Oil tank, ram guide and pump mount in one, below a press cylinder. Depths count from its top face.

- Above: a gasketed flange, 336 mm across, with a 291.94 mm pilot entering 4 mm; twelve M10 screws on a 312 mm circle.
- Ram: 80 mm, with a rod seal 95 x 10 mm and a wiper 90 x 5 mm. Its shoulder stops at 59 mm, its rubber bumper at 148 mm.
- Return spring: 107 mm inside, 128 mm outside, foot at 99 mm, up to 2.5 kN.
- Pump: flat face 172 mm before the axis. M12 bolts 55 mm either side at 110 mm; 55 mm right and 46 mm left at 22 mm. Suction at 99 mm on centre; two returns at 71 mm, 18 mm either side.
- The handle brings 450 N, 1 m sideways.
- 3.5 litres of oil, 1.75 used per stroke; filler, drain and leak ports to ISO 7-1.
- Dusty sheds. 200 a year.

Tank, guide and pump face must stay true to each other, so they are one casting. Sand moulds suit 200 a year, and ductile iron takes the handle's pull and holds threads. Cast walls have 1.5 to 2° of draft, and machined faces get stock to cut.

- **Rim:** 24 mm thick, which leaves 5 mm or more of iron on either side of the M10 threads.
- **Centring:** a 292 mm recess takes the pilot. It is turned true to the ram's bore.
- **Guide:** a column rises from the floor to the 59 mm stop and a boss runs down to 148 mm. Above the seal this guides the ram over 65 mm. Closed grooves hold seal and wiper.
- **Spring:** the column is 102 mm across, so it centres the coil with 2.5 mm to spare all round.
- **Pump pad:** up to 146 mm wide, milled flat. The 8 mm suction hole runs in just above the floor, so most of the oil can be drawn.

The part in FreeCAD (millimetres):

```python
"""Reservoir."""

from math import cos, radians, sin, tan

import FreeCAD as App
import Part
from FreeCAD import Vector

DRAFT = 2
POINT = 1 / tan(radians(59))  # height of a drill's point for each mm of radius
M10 = (10, 1.5)
M12 = (12, 1.75)
PIPE_1_8 = (9.73, 0.907)
PIPE_1_2 = (20.96, 1.814)
FLANGE_D = 336
FLANGE_T = 30
FLANGE_CIRCLE = 312
GASKET_T = 1
FLANGE_COUNT = 12
PILOT_D, PILOT_H = 292, 5  # centres the reservoir, and so the ram's guide, on the bore
TANK_Z = -FLANGE_T - GASKET_T
TANK_H, TANK_WALL, TANK_FLOOR = 120, 24, 16
BOSS_D, BOSS_Z = 136, -148
SEAT_D, SEAT_Z, GUIDE_D, GUIDE_Z = 132, -99, 102, -59
PAD_W, PAD_H, PAD_Y = 146, 125, -172
LEAK_ANGLE, LEAK_Z = -45, -27
FILLER_Z, DRAIN_Y = -45, 120
RAM_D = 80
ROD_SEAL, WIPER = (95, 10, BOSS_Z + 13), (90, 5, BOSS_Z + 3)  # diameter, height, foot of its groove
PUMP_AT = Vector(0, PAD_Y - GASKET_T, -102)
PUMP_T = 20
WEB_Y = -58
PUMP_BOLTS = [(-55, -PUMP_T, -39), (55, -PUMP_T, -39), (55, -PUMP_T, 49), (-46, WEB_Y, 49)]
SUCTION_Z, RETURN_X, RELIEF_X = -28, -18, 18
OIL_WAYS = [(0, SUCTION_Z), (RETURN_X, 0), (RELIEF_X, 0)]
LEAK_WAY = Vector(cos(radians(LEAK_ANGLE)), sin(radians(LEAK_ANGLE)), 0)
LEAK_TO = LEAK_WAY * (FLANGE_D / 2) + Vector(0, 0, TANK_Z + LEAK_Z)
Y = Vector(0, 1, 0)
Z = Vector(0, 0, 1)


def hole(at, along, d, depth, tap=None, tap_depth=None):
    return {"at": Vector(at), "along": along, "d": d, "depth": depth, "tap": tap, "tap_depth": tap_depth}


FLANGE_ANGLES = [radians(i * 360 / FLANGE_COUNT) for i in range(FLANGE_COUNT)]
FLANGE_SCREWS = [Vector(cos(a), sin(a), 0) * (FLANGE_CIRCLE / 2) for a in FLANGE_ANGLES]
TANK_RIM = [hole(p, -Z, 8.5, 21, M10, 18) for p in FLANGE_SCREWS]
TANK_PAD = [hole((x, PAD_Y, PUMP_AT.z - TANK_Z + z), Y, 10.2, 23, M12, 19) for x, _, z in PUMP_BOLTS]
TANK_PAD += [hole((x, PAD_Y, PUMP_AT.z - TANK_Z + z), Y, 8, 38) for x, z in OIL_WAYS]
TANK_PORTS = [hole(LEAK_TO - Vector(0, 0, TANK_Z), -LEAK_WAY, 8.6, 29, PIPE_1_8, 9),
              hole((0, FLANGE_D / 2, FILLER_Z), -Y, 18.75, 30, PIPE_1_2, 19),
              hole((0, DRAIN_Y, -TANK_H), Z, 8.6, 20, PIPE_1_8, 9)]


def drill(body, holes):
    for h in holes:
        at, along, r = h["at"], h["along"], h["d"] / 2
        body = body.cut(Part.makeCylinder(r, h["depth"], at, along))
        body = body.cut(Part.makeCone(r, 0, r * POINT, at + along * h["depth"], along))
        if h["tap"]:
            body = body.cut(Part.makeCylinder(h["tap"][0] / 2, h["tap_depth"], at, along))
    return body


def turned(*corners):
    """Solid of revolution about Z from corners of (radius, z) or (radius, z, fillet)."""
    points = [Vector(c[0], 0, c[1]) for c in corners]
    ends = []
    for i, (p, c) in enumerate(zip(points, corners)):
        if len(c) == 2:
            ends.append((p, None, p))
            continue
        r = c[2]
        a = (points[i - 1] - p).normalize()
        b = (points[(i + 1) % len(points)] - p).normalize()
        half = a.getAngle(b) / 2
        middle = p + (a + b).normalize() * (r / sin(half) - r)
        ends.append((p + a * (r / tan(half)), middle, p + b * (r / tan(half))))
    edges = []
    for i, (start, middle, end) in enumerate(ends):
        edges.append(Part.LineSegment(ends[i - 1][2], start).toShape())
        if middle:
            edges.append(Part.Arc(start, middle, end).toShape())
    return Part.Face(Part.Wire(edges)).revolve(Vector(0, 0, 0), Z, 360)


def reservoir_core():
    inner, floor, lean = FLANGE_D / 2 - TANK_WALL, TANK_FLOOR - TANK_H, tan(radians(DRAFT))
    guide = [(0, GUIDE_Z), (GUIDE_D / 2, GUIDE_Z), (GUIDE_D / 2, SEAT_Z)]
    return turned((0, 30), *guide, (SEAT_D / 2, SEAT_Z), (SEAT_D / 2 + 1, floor, 3),
                  (inner + floor * lean, floor, 6), (inner, 0), (inner - 3, 30))


def reservoir_pattern():
    r, lean = FLANGE_D / 2, tan(radians(DRAFT))
    # the pump's pad
    front, back = PAD_Y - 5.5, PAD_Y - 5.5 + 50
    sections = []
    for z, inset in ((0, 0), (-PAD_H, PAD_H * tan(radians(1.5)))):
        x, y0, y1 = PAD_W / 2 - inset, front + inset, back - inset
        sections.append(Part.makePolygon([Vector(-x, y0, z), Vector(x, y0, z), Vector(x, y1, z),
                                          Vector(-x, y1, z), Vector(-x, y0, z)]))
    pad = Part.makeLoft(sections, True, True)
    outside = turned((0, 0), (0, BOSS_Z), (BOSS_D / 2, BOSS_Z), (BOSS_D / 2 + 1, -TANK_H, 5),
                     (r - TANK_H * lean, -TANK_H, 12), (r, 0))
    tank = pad.fuse(outside).removeSplitter()
    # where the back of the pad meets the underside of the tank
    root = Vector(0, back - TANK_H * tan(radians(1.5)), -TANK_H)
    return tank.makeFillet(3, [e for e in tank.Edges if (e.CenterOfMass - root).Length < 0.1])


tank = reservoir_pattern().cut(reservoir_core())
tank = tank.cut(Part.makeBox(400, 50, 400, Vector(-200, PAD_Y - 50, -300)))
tank = tank.cut(Part.makeCylinder(RAM_D / 2, 400, Vector(0, 0, -300)))
tank = tank.cut(Part.makeCylinder(PILOT_D / 2, PILOT_H, Vector(0, 0, -PILOT_H)))
for d, h, z in (ROD_SEAL, WIPER):
    tank = tank.cut(Part.makeCylinder(d / 2, h + 1, Vector(0, 0, z)))
tank = drill(tank, TANK_RIM + TANK_PAD + TANK_PORTS)

result = tank
Part.show(result)
```
